Inside an electric cylinder's 50 mm bore, a ball nut and a hollow rod have to be joined, guided and kept from turning. Heights are from the nut's lower end. The nut is 38 across and 46 long, with an M35 x 1.5 nose 15 long above it, whose undercut from 46 to 52 leads grease to the balls. The rod has the same thread and butts on the nose at 61. The top must meet a bumper at 77. Bought parts to carry are a guide band 20 x 1.5, a magnet ring 43 inside and 5 wide with its lower face at 64, two keys 8 x 38 with their floors 21 from the axis, and a 6 mm drive-in nipple at 50. The screw's torque is 3.5 N m rated, and side load on the band 0.84 kN. Yearly need: 300.

The rod butts on the nut's nose, so thrust passes between them and the piston only ties, guides and holds against torque. Aluminium 6061-T6 is enough and keeps the moving mass down. Turning the outside, grooves, pocket and thread in one chucking keeps them on one axis.

It is 49 mm across, so only the band touches the bore. Its groove is 47 mm in diameter and sits 3 mm from the lower end, as far from the rod's bush as it can go; 0.84 kN on 50 x 20 mm is 0.84 MPa.

The two key slots are milled 3.5 deep between band and magnet, with 1.5 mm of metal left at each end. Under them 1.75 mm remains over the nut's pocket.

Two flats 46 across take a spanner when rod and nut are tightened. One holds the nipple's seat, and a 3 mm hole leads from there to the nut's undercut.

The model, in FreeCAD:

```python
"""Piston. z = 0 is the hinge at the cylinder's foot, 88 below the nut's lower end."""

import FreeCAD as App
import Part
from FreeCAD import Vector

STROKE = 175
OVERTRAVEL = 8
TRAVEL = STROKE + 2 * OVERTRAVEL
BORE = 50
BARREL_TOP = 371
HEAD_REGISTER = 10
HEAD_BOTTOM = BARREL_TOP - HEAD_REGISTER
LOWER_BUMPER, UPPER_BUMPER = (44, 26, 15), (48, 37, 5)  # polyurethane, 90 Shore A
BUMPER_Z = 73
NUT_D = 38
NUT_L = 46
NOSE_D = 35
NUT_Z = BUMPER_Z + LOWER_BUMPER[2]
NUT_SHOULDER_Z = NUT_Z + NUT_L
PISTON_Z, PISTON_TOP = NUT_Z, HEAD_BOTTOM - UPPER_BUMPER[2] - TRAVEL
PISTON_D, PISTON_FLATS = 49, (46, 120, 146)  # across the flats, and their ends
RING_SEAT, RING_W, RING_Z = 47, 20, PISTON_Z + 3
MAGNET, MAGNET_Z = (48.6, 43, 5), 152
KEY_W = 8
KEY_L = 38
KEY_FLOOR = 21
KEY_Z = (RING_Z + RING_W + MAGNET_Z) / 2
GREASE_D, GREASE_Z, NIPPLE = 3, 138, (6, 4.5)  # the piston's nipple stands behind the barrel's port when the leg is parked
LEAD_IN = 0.5


def turned(points):
    """A round piece about the z axis, from the (diameter, z) corners of its half section."""
    corners = [Vector(d / 2, 0, z) for d, z in points]
    face = Part.Face(Part.makePolygon(corners + corners[:1]))
    return face.revolve(Vector(0, 0, 0), Vector(0, 0, 1), 360)


def flats(across, z0, z1):
    """Cutters for two spanner flats on a piece about the z axis, facing along y."""
    return [Part.makeBox(2 * across, across, z1 - z0, Vector(-across, y, z0))
            for y in (-1.5 * across, across / 2)]


def key_slot(s):
    """Cutter for an upright round-ended key slot, on the side s of x."""
    x, r = s * KEY_FLOOR, KEY_W / 2
    z0, z1 = KEY_Z - KEY_L / 2 + r, KEY_Z + KEY_L / 2 - r
    a, b, c, d = Vector(x, -r, z0), Vector(x, r, z0), Vector(x, r, z1), Vector(x, -r, z1)
    wire = Part.Wire([
        Part.Arc(a, Vector(x, 0, z0 - r), b).toShape(),
        Part.LineSegment(b, c).toShape(),
        Part.Arc(c, Vector(x, 0, z1 + r), d).toShape(),
        Part.LineSegment(d, a).toShape(),
    ])
    return Part.Face(wire).extrude(Vector(s * KEY_W, 0, 0))


NUT_POCKET = NUT_D + 0.5
PISTON_GROOVES = [(RING_SEAT, RING_Z, RING_Z + RING_W), (MAGNET[1], MAGNET_Z, MAGNET_Z + MAGNET[2])]

part = turned([(NUT_POCKET, PISTON_Z), (PISTON_D - 2 * LEAD_IN, PISTON_Z), (PISTON_D, PISTON_Z + LEAD_IN), (PISTON_D, PISTON_TOP - LEAD_IN),
               (PISTON_D - 2 * LEAD_IN, PISTON_TOP), (NOSE_D, PISTON_TOP), (NOSE_D, NUT_SHOULDER_Z), (NUT_POCKET, NUT_SHOULDER_Z)])
for d, z0, z1 in PISTON_GROOVES:
    part = part.cut(turned([(d, z0), (BORE, z0), (BORE, z1), (d, z1)]))
for cutter in flats(*PISTON_FLATS):
    part = part.cut(cutter)
for s in (-1, 1):
    part = part.cut(key_slot(s))
part = part.cut(Part.makeCylinder(NIPPLE[0] / 2, NIPPLE[1], Vector(0, PISTON_FLATS[0] / 2, GREASE_Z), Vector(0, -1, 0)))
part = part.cut(Part.makeCylinder(GREASE_D / 2, PISTON_D, Vector(0, 0, GREASE_Z), Vector(0, 1, 0)))

result = part.removeSplitter()
Part.show(result)
```
